A proximity switch looks up at the underside of a fork's slide and reports when the slide is at home. This part holds the switch inside the fixed base. Lengths count from the free edge of a steel angle that crosses the base, toward the base's middle; heights count from the angle's top.

- The angle's top is flat for 80 mm behind its edge and is welded structural steel.
- The switch is an M12x1 cylinder with a nut above and one below, 18 mm across flats. It stands upright.
- Its target is a rib 12 mm wide, centred at 31 mm, with its face at +15 mm. The gap should be 2 mm.
- The switch must be adjustable along the slide's travel, as the base is a weldment.
- Gear teeth begin at 141 mm.
- The only load is the switch and its lead, with some vibration.
- One is needed for each fork, 120 a year.

The switch's nuts already set its height, so the part has to give only lengthwise adjustment. A flat strip with a slot does that, and it needs no bend. I cut it by laser from 4 mm S355, weld it onto the angle and paint it with the base.

The strip is 155 x 30 mm. About 48 mm of it lies on the angle for welding, and the free end stops at 107 mm, 34 mm short of the gears. The width leaves 6 mm beside the nut's flats.

The slot is 12.5 mm wide and runs from 7 to 77 mm past the angle's edge. The switch's centre can therefore move about 18 mm toward the angle and 40 mm away from it, more than the weldment's error. The strip's top lies at +4 mm. A 6 mm thin nut on it ends at +10 mm, so the switch can stand with its face at +13 mm. Rounded 12 mm corners keep the free end from catching a fitter's hand.

CAD program (FreeCAD, mm):

```python
"""Switch rail. y = 0 is its welded end, 48 mm behind the angle's free edge, and +y runs toward the base's middle; z = 0 is the angle's top."""

import FreeCAD as App
import Part
from FreeCAD import Vector

SENSOR_HOLE = 12.5
RAIL_W = 30
RAIL_L = 155
RAIL_T = 4
RAIL_SLOT = (55, 125)


def prism(width, y, height, corner):
    box = Part.makeBox(width, y[1] - y[0], height, Vector(-width / 2, y[0], 0))
    upright = [e for e in box.Edges if e.BoundBox.ZLength > height / 2]
    return box.makeFillet(corner, upright)


RAIL_CORNER, SLOT_CORNER = 12, 6

rail = prism(RAIL_W, (0, RAIL_L), RAIL_T, RAIL_CORNER)
window = prism(SENSOR_HOLE, RAIL_SLOT, RAIL_T, SLOT_CORNER)

result = rail.cut(window)
Part.show(result)
```
